This piece holds one side of a radar antenna stack on its cross tube and shows its angle. Datum: on the cross tube's axis, level with the spar. x runs along the tube toward a fixed index plate, and z points away from the spar.

- Cross tube: 12 mm, along x. The piece grips it at any angle and slides off when slack.
- Spar: 12 mm tube along y, at z = -22, with a 3.2 mm hole at y = 0 reached from below. It must neither slide nor turn.
- The index plate's hub faces the piece at x = 19.5. Its curved slot, 5.4 mm wide at 40 mm radius, ends the travel. Its tick marks begin at 48.5 mm radius.
- A grooved steel pin, 5 x 25 mm, runs in the slot and stands out to x = 28.5.
- The stack's moment about the tube reaches 0.9 N m in a landing.
- Six a year, used outdoors.

The piece needs two clamps at right angles, a stop and a pointer, all true to each other, so I make it in one piece. PA12 powder printing allows that without tooling.

The cross tube's sleeve is 18 mm outside and runs from x = -9 to 19.5, where it butts on the index plate's hub and places the stack. Its pinch screw sets the angle. The spar has its own sleeve, 30 mm long, with a second pinch screw. A lock screw from below enters the spar's hole, so creep in the nylon can't let it slide or turn.

An arm rises to the stop pin at 40 mm radius. If the clamp slips in a landing, the pin takes 0.9 / 0.04 = 23 N. The arm is 20 mm deep along x, so 16 mm of the pin sits in nylon and 9 mm stands out. The pin's hole is drilled to size after printing, for a sure press fit. A small point above it reaches 49 mm radius, just onto the ticks.

The part in FreeCAD (millimetres):

```python
"""Index clamp. The inner clamp butts on the index plate, and carries the stop pin and the pointer."""

import math

import FreeCAD as App
import Part
from FreeCAD import Vector

M3_CLEAR = 3.4
HEAD_ROOM = 6.2
NUT_T = 2.4
NUT_ROOM = 5.5
INSERT_D = 4
INSERT_HOLE = 7.5
LOCK_D = 8
LOCK_H = 6.5
LUG_HALF, LUG_W, LUG_EDGE, SLIT = 6, 10, 4.5, 2
SLIP, LEAD_IN = 0.25, 0.5  # play of a tube in its clamp, and the chamfer at the mouth
RAIL_L = 305
CROSS_D = 12
CROSS_RING = 18
STACK_X = 252
HORN_Z = -59
SPAR_D = 12
SPAR_X = 80
SPAR_Z = 37
STOP_R = 40
STOP_D = 5
POINTER_L = 20
X, Y = Vector(1, 0, 0), Vector(0, 1, 0)
FLIP = App.Placement(Vector(), App.Rotation(X, 180))


def pos(x, y, z):
    return App.Placement(Vector(x, y, z), App.Rotation())


def frame_at(origin, x_dir, z_dir):
    return App.Placement(origin, App.Rotation(x_dir, z_dir.cross(x_dir), z_dir, "ZXY"))


def put(shape, place):
    return shape.transformed(place.toMatrix())


def lock_seat(place, d):
    """Where a lock screw's head bears: place lies on the axis of a tube of d, with z toward the screw."""
    return place * pos(0, 0, d / 2 + LOCK_H)


SPAR_DROP = HORN_Z + SPAR_Z
TILT_CLAMP = frame_at(Vector(0, 0, 0), Y, X)
SPAR_CLAMP = frame_at(Vector(0, 16, SPAR_DROP), X, Vector(0, -1, 0))
SPAR_LOCK = lock_seat(pos(0, 0, SPAR_DROP) * FLIP, SPAR_D)


def screw_seat(clamp, d):
    """Where the head of a clamp's M3 screw bears."""
    return clamp * App.Placement(Vector(d / 2 + LUG_EDGE, LUG_HALF, 0), App.Rotation(X, -90))


def nut_seat(seat):
    """The floor of the pocket for a clamp's lock nut."""
    return seat * pos(0, 0, NUT_T - 2 * LUG_HALF) * FLIP


def head_room(part, seat):
    head = Part.makeCylinder(HEAD_ROOM / 2, 12)
    shank = Part.makeCylinder(M3_CLEAR / 2, 2 * LUG_HALF, Vector(0, 0, -2 * LUG_HALF))
    return part.cut(put(head, seat)).cut(put(shank, seat))


def nut_room(part, seat):
    r = NUT_ROOM / 2 / math.cos(math.pi / 6)
    corners = [Vector(r * math.cos(i * math.pi / 3), r * math.sin(i * math.pi / 3), 0) for i in range(6)]
    pocket = Part.Face(Part.makePolygon(corners + corners[:1])).extrude(Vector(0, 0, 14))
    return part.cut(put(pocket, nut_seat(seat)))


def pinch(part, clamp, d, slit=LUG_W):
    """Two lugs on a sleeve round a tube of d, with the slit between them and room for screw and nut."""
    lugs = Part.makeBox(2 * LUG_EDGE - 0.5, 2 * LUG_HALF, LUG_W,
                        Vector(d / 2 + 0.5, -LUG_HALF, -LUG_W / 2))
    gap = Part.makeBox(2 * LUG_EDGE + 3, SLIT, slit,
                       Vector(d / 2 - 2, -SLIT / 2, -slit / 2))
    part = part.fuse(put(lugs, clamp)).removeSplitter()
    part = part.cut(put(gap, clamp))
    part = head_room(part, screw_seat(clamp, d))
    return nut_room(part, screw_seat(clamp, d))


def bore(part, mouth, d, depth):
    """A tube's seat, down from its mouth, with a lead-in."""
    r = (d + SLIP) / 2
    part = part.cut(put(Part.makeCylinder(r, depth, Vector(0, 0, -depth)), mouth))
    for end in [mouth, mouth * pos(0, 0, -depth) * FLIP]:
        part = part.cut(put(Part.makeCone(r, r + LEAD_IN, LEAD_IN, Vector(0, 0, -LEAD_IN)), end))
    return part


def lock_boss(part, seat):
    """Its screw places the tube, and keeps it when the clamp's nylon has crept."""
    boss = Part.makeCylinder(LOCK_D / 2, LOCK_H - 1, Vector(0, 0, 1 - LOCK_H))
    insert_hole = Part.makeCylinder(INSERT_D / 2, INSERT_HOLE, Vector(0, 0, -INSERT_HOLE))
    return part.fuse(put(boss, seat)).removeSplitter().cut(put(insert_hole, seat))


INDEX_REACH = STACK_X - SPAR_X - RAIL_L / 2  # from the spar to the index plate


def spar_clamp(reach):
    """Joins a spar to the cross tube, along which it reaches this far; its pinch screw sets the tilt."""
    length = reach + CROSS_RING / 2
    clamp = Part.makeCylinder(CROSS_RING / 2, length, Vector(-CROSS_RING / 2, 0, 0), X)
    clamp = pinch(clamp, TILT_CLAMP, CROSS_D, 2 * reach)
    neck = Part.makeBox(12, 12, -SPAR_DROP - 4, Vector(-6, -6, SPAR_DROP))
    clamp = clamp.fuse(neck).removeSplitter()
    sleeve = Part.makeCylinder(CROSS_RING / 2 - 0.2, 30, Vector(0, -9, SPAR_DROP), Y)
    clamp = clamp.fuse(sleeve).removeSplitter()
    clamp = bore(clamp, TILT_CLAMP * pos(0, 0, reach), CROSS_D, length)
    clamp = bore(clamp, SPAR_CLAMP * pos(0, 0, 30 - LUG_W / 2), SPAR_D, 30)
    clamp = lock_boss(clamp, SPAR_LOCK)
    return pinch(clamp, SPAR_CLAMP, SPAR_D, 50)


def extrude_pointer(wire):
    return Part.Face(wire).extrude(Vector(-POINTER_L, 0, 0))


clamp = spar_clamp(INDEX_REACH)

low_left = Vector(INDEX_REACH, -6, 0)
low_right = Vector(INDEX_REACH, 6, 0)
top_right = Vector(INDEX_REACH, 6, STOP_R)
top_left = Vector(INDEX_REACH, -6, STOP_R)
arm = extrude_pointer(Part.Wire([
    Part.makeLine(low_left, low_right),
    Part.makeLine(low_right, top_right),
    Part.Arc(top_right, Vector(INDEX_REACH, 0, STOP_R + 6), top_left).toShape(),
    Part.makeLine(top_left, low_left),
]))
tip = extrude_pointer(Part.makePolygon([
    Vector(INDEX_REACH, y, STOP_R + z) for y, z in [(-3, 5), (3, 5), (0, 9), (-3, 5)]
]))
back = INDEX_REACH - POINTER_L
pointer = arm.fuse(tip).removeSplitter()
pointer = pointer.cut(Part.makeCylinder(STOP_D / 2, POINTER_L, Vector(back, 0, STOP_R), X))
pointer = pointer.cut(Part.makeCylinder(CROSS_RING / 2 - 1, POINTER_L, Vector(back, 0, 0), X))

result = clamp.fuse(pointer).removeSplitter()
Part.show(result)
```
